Two AAA cells lie side by side behind a meter's circuit board. One of these parts presses on each cell end and carries the current to the board.

- Board: 1.6 mm thick, with a plated slot of 0.5 x 5.2 mm for each part. The part is soldered there, from the cells' side.
- Cell axis: 15.3 mm behind the board's back face.
- Cells: 43.3 to 44.5 mm long. The slots at the two ends of a cell are 47.2 mm apart, centre to centre.
- Ribs of the case stand behind each part, 23.75 mm from the cell's middle, from 3 to 10 mm behind the board. They can take the push, and the solder should not. Beyond them the space behind the part is free up to a wall of the battery door, 24.6 mm from the cell's middle.
- Cells slide in square to their axis, many times, and must not catch.
- Contact force: a few newtons on the shortest cell.
- Needed: 200,000 a year.

At 200,000 a year this is a job for a progressive die. Spring steel gives the force in a small space, and nickel plating gives the contact surface.

The strip is 0.3 mm thick and 6 mm wide. Its end narrows to 5 mm for the slot, and the shoulders set the depth. The strip then steps back 0.1 mm, runs flat to the case rib, and pivots on it under the push.

From there a leaf rises at 6.5 degrees to a rounded heel near the cell's axis, 1.6 mm high as fitted. Beyond the heel it falls back at 25 degrees, so an entering cell rides up instead of catching. The bend radius is 1.2 mm, four thicknesses.

The leaf is formed 1.1 mm higher than it sits. Over 11.7 mm of free length that would give 3 x 205,000 x 0.0135 x 1.1 / 11.7³ = 5.7 N with the root held fast. The 3.9 mm of strip between board and leaf bends too, which leaves 5.7 / (1 + 3.9 / 11.7) = 4.3 N. The shortest cell gives back 0.5 mm at each end, and about 2.3 N remains.

The cell pushes beyond the rib, so the strip levers on the rib and drives its leg toward the cell with at least 4.3 x 11.7 / 3.9 = 13 N. The slot's wall on that side is 47.2 / 2 - 0.25 = 23.35 mm from the cell's middle. The face of a straight strip on the rib would be at 23.75 - 0.3 = 23.45 mm, and the solder in the 0.1 mm gap would bear the force. A joggle between board and rib therefore sets the leg 0.1 mm toward the cell, against the wall. A jig holds it there during soldering, so that the board takes the force and the solder only keeps the leg in place.

The model, in CadQuery:

```python
"""Cell contact, drawn as fitted. Y runs from the leg's tip toward the cell's axis, with the board's back face at Y = 2.6; Z runs from the rib's face toward the cell."""

import math
import cadquery as cq

CONTACT_T, CONTACT_W, CONTACT_RISE, LEG_W, LEG_L = 0.3, 6, 1.6, 5, 2.6


def tan(degrees):
    return math.tan(math.radians(degrees))


def leaf_line(thick, radius, run, rise, back, height, tail):
    """Centre line (y, z) of a contact: flat for run, up at rise to a heel of that height, then down at back."""
    bend = radius + thick / 2
    apex = height - thick / 2 + bend * (math.cos(math.radians(back - rise) / 2) / math.cos(math.radians(back + rise) / 2) - 1)
    heel = run + (apex - thick / 2) / tan(rise)
    return [(0, thick / 2), (run, thick / 2), (heel, apex), (heel + tail, apex - tail * tan(back))]


def beside(line, distance):
    """The corners of a line moved sideways by distance, with mitred bends."""
    angles = [math.atan2(q[1] - p[1], q[0] - p[0]) for p, q in zip(line, line[1:])]
    points = []
    for (y, z), a, b in zip(line, angles[:1] + angles, angles + angles[-1:]):
        reach = distance / math.cos((b - a) / 2)
        points.append((y - reach * math.sin((a + b) / 2), z + reach * math.cos((a + b) / 2)))
    return points


def bent_strip(line, thick, radius, width):
    """A strip along a contact's line, which bends down and up at the joggle, then up and down at the leaf."""
    top, bottom = beside(line, thick / 2), beside(line, -thick / 2)
    strip = cq.Workplane("YZ").polyline(top + bottom[::-1]).close().extrude(width / 2, both=True)
    for k, up in enumerate((False, True, True, False), 1):
        inner, outer = (top, bottom) if up else (bottom, top)
        for (y, z), r in ((inner[k], radius), (outer[k], radius + thick)):
            strip = strip.edges(cq.selectors.NearestToPointSelector((0, y, z))).fillet(r)
    return strip


CONTACT_R = 1.2
JOGGLE, JOGGLE_Y = 0.1, (LEG_L + 1, LEG_L + 1.6)  # sets the leg against the slot's wall on the cell's side
LEG_Z = CONTACT_T / 2 + JOGGLE
LEAF = leaf_line(CONTACT_T, CONTACT_R, LEG_L + 3.9, 6.5, 25, CONTACT_RISE, 4)
CONTACT_LINE = [(0, LEG_Z), (JOGGLE_Y[0], LEG_Z), (JOGGLE_Y[1], CONTACT_T / 2), *LEAF[1:]]

notches = (
    cq.Workplane("XY")
    .pushPoints([(-CONTACT_W / 2, 0), (CONTACT_W / 2, 0)])
    .rect(CONTACT_W - LEG_W, 2 * LEG_L)
    .extrude(1, both=True)
)

result = bent_strip(CONTACT_LINE, CONTACT_T, CONTACT_R, CONTACT_W).cut(notches)
```
